- Closes the arch between a serving robot's two posts from below, over the top tray. It hides a metal bar and the head's cables, the thickest 5 mm.
- Datum: the centre plane, and the joint with the post covers below, where the arch is 91 mm deep fore and aft.
- The post covers' inner faces meet it there, at about x = ±193 mm.
- Bar: 8 x 30 mm. Its underside is 16 mm above the joint across the middle, with M4 threads at x = ±48; it rises on both sides to about 50 mm by x = ±127, and runs on at about that height between the pillars.
- Arch top: a shell with 3 mm walls. Four pillars face down at 74 mm, at x = ±172 and 22 mm ahead of and behind the middle, for 2.9 mm tapping screws.
- It must come off from below for access to the wiring.
- It bears only its own weight and the cables.
- Steam and splashes from food; 3,000 a year.

Access from below decides the form: a trough that drops away from the bar and cables once the inner post covers under its ends are off and its own six screws are out. Those two covers have the same section at the joint and block its way down; each is held by seven screws, so the wiring is reached after 20 in all. It bears almost nothing, so ABS with a 2.5 mm wall is enough, injection moulded.

The trough follows the bar. It dips in the middle, where the bar is low, and rises on both sides, which leaves more height over the tray. Its front and rear edges flare out to meet the arch top's walls.

The four pillars stand far above the trough's floor, so deep wells carry the screws up to them. Each ends in a 2 mm floor at 74 mm. The bore is about 7.4 mm at its mouth and narrows by 1° so that it draws.

In the middle two low pads touch the bar, and M4 screws pull them up against metal. Without these the long floor would hang only from its ends.

The part in CadQuery (millimetres):

```python
"""Arch underside. x runs across, y aft and z up the leaning posts from the floor; the joint with the post covers is at z = 1022."""

import math
import cadquery as cq

BASE_HALF = 243
BASE_STEP = 12
POST_HALF, POST_TAPER, POST_BEVEL = 57, 0.65, 11  # half width at the floor, degrees of taper, width of the bevels
POST_IN, POST_OUT = 213, 242
FOOT_IN, FOOT_OUT = 202, BASE_HALF - BASE_STEP
KNEE_IN, KNEE_OUT = 194, 223
FRAME_OUTSIDE = [(FOOT_OUT, 150), (FOOT_OUT, 384, 20), (POST_OUT, 406, 20), (POST_OUT, 940, 20), (KNEE_OUT + 2.5, 966, 20), (KNEE_OUT - 3.5, 1075, 22), (124, 1143, 12), (76, 1050, 28)]
FRAME_INSIDE = [(FOOT_IN, 150), (FOOT_IN, 388, 20), (POST_IN, 410, 20), (POST_IN, 932, 20), (KNEE_IN + 2.5, 958, 20), (KNEE_IN - 3, 1053, 12), (127, 1068, 40), (76, 1034, 40)]
ARCH_SEAM = 1022
SEAM = 0.6
OUTER_WALL, WALL = 3, 2.5
BEAM = (8, 30)
SADDLE_V = 1041.8
SADDLE_SCREWS = [(48, 0), (-48, 0)]
WELL_D = 9.8
WELL_BORE = 6.6
WELL_FLOOR = 2
ARCH_WELLS, ARCH_WELL_V = [(x, u) for x in (-172, 172) for u in (-22, 22)], 1096


def tan(degrees):
    return math.tan(math.radians(degrees))


def outline(corners, inset=0):
    """A wire on XZ from anticlockwise corners with their radii, drawn smaller by inset."""
    points, ends = [cq.Vector(c[0], c[1]) for c in corners], []
    for k, corner in enumerate(corners):
        a = (points[k] - points[k - 1]).normalized()
        b = (points[(k + 1) % len(points)] - points[k]).normalized()
        turn = math.atan2(a.cross(b).z, a.dot(b))
        inward = cq.Vector(-a.y - b.y, a.x + b.x).normalized()
        tip = points[k] + inward * (inset / math.cos(turn / 2))
        if len(corner) == 2:
            ends.append([tip])
            continue
        radius = max(corner[2] - inset * math.copysign(1, turn), 0.5)
        reach, sag = radius * abs(math.tan(turn / 2)), radius * (1 / math.cos(turn / 2) - 1)
        ends.append([tip - a * reach, tip + inward * math.copysign(sag, turn), tip + b * reach])
    ends = [[(p.x, p.y) for p in end] for end in ends]
    sketch = cq.Workplane("XZ").moveTo(*ends[-1][-1])
    for end in ends:
        sketch = sketch.lineTo(*end[0])
        if len(end) == 3:
            sketch = sketch.threePointArc(end[1], end[2])
    return sketch.close()


def bosses(points, d, start, end, draft):
    """Round bosses at points of the floor plane, d across at start and narrowing by draft toward end."""
    length = end - start
    cone = cq.Solid.makeCone(d / 2, d / 2 - length * tan(draft), length)
    return (
        cq.Workplane("XY", origin=(0, 0, start))
        .pushPoints(points)
        .eachpoint(lambda loc: cone.moved(loc), True)
        .combine()
    )


def frame_outline(half, inset=0):
    """The posts and arch seen from the front."""
    return outline(half + [(-p[0], *p[1:]) for p in reversed(half)], inset)


def frame_opening(wall=0):
    """The room between the posts, which flares out over their bevels to front and rear."""
    rows = [(POST_HALF + 60 + wall, FRAME_OUTSIDE, -wall / 10), (POST_HALF + 1 - wall, FRAME_OUTSIDE, -wall / 10), (POST_HALF - POST_BEVEL - 0.7 * wall, FRAME_INSIDE, -wall)]
    wires = [
        frame_outline(line, inset).val().moved(
            cq.Location(cq.Vector(0, side * u, 0), cq.Vector(1, 0, 0), side * POST_TAPER)
        )
        for side in (-1, 1)
        for u, line, inset in rows[::-side]
    ]
    return cq.Workplane(obj=cq.Solid.makeLoft(wires, True))


# The inner skin of the posts and arch, a bevelled trough inside their outer covers
inner_trough = (
    frame_outline(FRAME_OUTSIDE, OUTER_WALL + 0.2)
    .extrude(140)
    .translate((0, 70, 0))
    .intersect(cq.Workplane("XY", origin=(0, 0, 700)).box(600, 160, 1000))
    .cut(frame_opening())
    .intersect(frame_opening(WALL))
)

above_seam = cq.Workplane("XY", origin=(0, 0, ARCH_SEAM + SEAM / 2)).box(
    3000, 3000, 1200 - ARCH_SEAM - SEAM / 2, centered=(True, True, False)
)
well_screws = (
    cq.Workplane("XY", origin=(0, 0, ARCH_WELL_V - 5))
    .pushPoints(ARCH_WELLS)
    .circle(3.2 / 2)
    .extrude(5)
)
saddle_screws = (
    cq.Workplane("XY", origin=(0, 0, ARCH_SEAM))
    .pushPoints(SADDLE_SCREWS)
    .circle(4.8 / 2)
    .extrude(SADDLE_V - ARCH_SEAM)
)

result = (
    bosses(ARCH_WELLS, WELL_D + 1.4, ARCH_WELL_V - 45, ARCH_WELL_V, draft=1)
    .cut(frame_opening(WALL / 2))
    .union(inner_trough)
    .intersect(above_seam)
    .cut(bosses(ARCH_WELLS, WELL_BORE + 1, ARCH_WELL_V - 45, ARCH_WELL_V - WELL_FLOOR, draft=1))
    .cut(well_screws)
    .union(bosses(SADDLE_SCREWS, 9, FRAME_INSIDE[-1][1] + 1, SADDLE_V - BEAM[0] / 2, draft=2))
    .cut(saddle_screws)
)
```
